- The skeleton of a motorised prosthetic thumb: it holds the motor and its screw's bearings, and carries the tip.
- Datum: tip joint axis; u toward the grip, v upward.
- Tip joint: 4 mm axle through a bush 9.7 mm long.
- Motor: 13 mm across, 44 mm long, pilot 5 mm, two M1.6 face screws 9.5 mm apart, on the line u = 1.5, below the joint.
- Under the motor, on the same line: bearings 13 mm across and 8.5 mm long together. They must come out downward with the screw.
- The screw runs down to a pivot at v = -72. Eyes of 7 mm radius round that pivot, 13 mm wide over both, are the thumb's open stop.
- A 4 mm wide strut pulls on a 2 mm pin at u = 16.8, v = -55.
- A link 1.5 mm thick passes between the foot and that pin, 11.8 mm from the joint's axis, and holds the tip against turning.
- The outer shell locates with 1.8 mm pegs at u = 2, v = -46.
- Loads: 235 N along the screw; 26.5 N at the pad, 22 mm from the joint along the tip, which leans 36° or more toward the grip.
- 250 a year.

Motor, bearings and joint must stay in line in a body little wider than the motor, so I mill the frame from one block of 7075 instead of screwing plates together.

At the foot a solid block, v = -65 to -52, holds the bearings in a seat 10 mm deep. The screw slides out with them once a ring is taken from its groove, which bares the motor's screws. The foot face should land on the pivot's eyes as the open stop, but at 13 mm wide over both they miss it: the seat's mouth is 13.02 mm, so only their corners catch its rim. The mouth can't be smaller, as the bearings leave through it. So I have asked the pivot's designer to widen the eyes to 15.6 mm over both, with which each lands on 1.3 mm of the foot beside the seat.

Above it two side bars, 1.3 mm thick and 7.5 mm deep, pass the motor in a 13.4 mm window. The tip's hinge passes no moment to them: the link takes it with up to 26.5 x 22/11.8 = 49 N, which presses the joint down. At the bars' foot the key grip gives at most 26.5 x 52/24.4 = 56 MPa, and the link's pull adds 49/19.5 + 49 x 2.25/24.4 = 7 MPa. Together that is far below what 7075 bears. No milling cutter leaves sharp corners, so the window's four have a radius of 0.75 mm, which the 0.6 mm chamfers on the motor's ends clear. A thin web closes the window above the motor and carries the ears for the tip's axle, 9.9 mm apart, with 0.2 mm of play on the bush.

Two horns, 4.2 mm apart, hold the strut's pin close on both sides.

CAD program (CadQuery, mm):

```python
"""Thumb frame. The origin lies in the tip joint's axis, which runs along x; u is -y and v is z."""

import math
import cadquery as cq

PIN = 2
PIN_TIGHT = 0.02
SLIP = 0.02
AXLE = 4
B686 = (6, 8.2, 13, 5)
B686_OPEN = (6, 8.2, 13, 3.5, 0.4)
MOTOR_PILOT = 5
MOTOR_SCREW = 4.75
HEAD_SUNK = 1.7
THUMB_AXIS_U = 1.5
HORN_PIN = (16.8, -55)
SHELL_PEG = (2, -46)
FRAME_HALF, FRAME_FOOT, FRAME_FLOOR, FRAME_WINDOW, FRAME_WEB, FRAME_TOP = 8, -65, -52, 6.7, (-6.7, -4.9), 8.9  # the foot stops on the pivot's eyes when the thumb is open, once these are 15.6 wide over both
WINDOW_R = 0.75  # the milling cutter's, in the window's corners; the chamfers on the motor's ends clear it
EAR, HORN = (4.95, 6.35), (2.1, 4.5)  # inner and outer face
THUMB_SEAT = 10
SEAT_RING = (11.8, 13.6, 0.4)
RING_GROOVE = 0.5
THUMB_BEARINGS = THUMB_SEAT - B686_OPEN[3] - B686[3]
SIDE = cq.Plane(origin=(0, 0, 0), xDir=(0, -1, 0), normal=(-1, 0, 0))


def polar(r, angle, centre=(0, 0)):
    return centre[0] + r * math.cos(math.radians(angle)), centre[1] + r * math.sin(math.radians(angle))


def wrap(workplane, a, centre, r, b):
    """The outline of a band laid anticlockwise from point a round a circle to point b."""
    start = math.degrees(math.atan2(centre[1] - a[1], centre[0] - a[0]) - math.acos(-r / math.dist(a, centre)))
    end = math.degrees(math.atan2(b[1] - centre[1], b[0] - centre[0]) - math.acos(r / math.dist(centre, b)))
    sweep_angle = (end - start) % 360
    return (
        workplane.moveTo(*a)
        .lineTo(*polar(r, start, centre))
        .threePointArc(polar(r, start + sweep_angle / 2, centre), polar(r, end, centre))
        .lineTo(*b)
        .close()
    )


def across(x):
    """The side plane at x; it extrudes toward -x."""
    return cq.Workplane(SIDE).workplane(offset=-x)


def cross_hole(d, p):
    return cq.Workplane(SIDE).moveTo(*p).circle(d / 2).extrude(20, both=True)


axis, half = THUMB_AXIS_U, FRAME_HALF

# bearing block, two side bars up to the tip joint, and the horns for the strut's pin
frame = (
    cq.Workplane("XY", origin=(0, -FRAME_TOP, FRAME_FOOT))
    .box(2 * half, FRAME_TOP + half - axis, FRAME_FLOOR - FRAME_FOOT, centered=(True, False, False))
    .edges("|Z and <Y").fillet(3)
    .edges("|Z and >Y").fillet(5)
)
bars = wrap(across(0), (6, FRAME_FLOOR), (0, 0), 3.8, (-1.5, FRAME_FLOOR)).extrude(half, both=True)
window = (
    cq.Workplane("XY", origin=(0, 0, FRAME_FLOOR))
    .box(2 * FRAME_WINDOW, 18, FRAME_WEB[0] - FRAME_FLOOR, centered=(True, True, False))
    .edges("|Y").fillet(WINDOW_R)
)
frame = frame.union(bars).cut(window)
for x0, x1 in ((-EAR[0], EAR[0]), (EAR[1], 9), (-9, -EAR[1])):
    frame = frame.cut(
        cq.Workplane("XY", origin=(x0, -9, FRAME_WEB[1])).box(x1 - x0, 18, 9 - FRAME_WEB[1], centered=False)
    )
for x in (HORN[1], -HORN[0]):
    horn = wrap(across(x), (FRAME_TOP - 0.5, FRAME_FOOT + 5.5), HORN_PIN, 2.6, (FRAME_TOP - 0.5, FRAME_FLOOR))
    frame = frame.union(horn.extrude(HORN[1] - HORN[0]))

frame = (
    frame.faces("<Z").workplane(origin=(0, -axis, FRAME_FOOT))
    .pushPoints([(0, 0)])
    .cboreHole(MOTOR_PILOT, B686[2] + SLIP, THUMB_SEAT, FRAME_FLOOR - FRAME_FOOT)
    .pushPoints([(0, 0)])
    .hole(9, THUMB_SEAT + 0.2)
    .pushPoints([(-MOTOR_SCREW, 0), (MOTOR_SCREW, 0)])
    .cboreHole(1.8, 3.2, THUMB_SEAT + HEAD_SUNK, FRAME_FLOOR - FRAME_FOOT)
)
groove = (
    cq.Workplane("XY", origin=(0, -axis, FRAME_FOOT + THUMB_BEARINGS))
    .circle(SEAT_RING[1] / 2)
    .extrude(-RING_GROOVE)
)

result = (
    frame.cut(groove)
    .cut(cross_hole(AXLE, (0, 0)))
    .cut(cross_hole(PIN - PIN_TIGHT, HORN_PIN))
    .cut(cross_hole(PIN, SHELL_PEG))
)
```
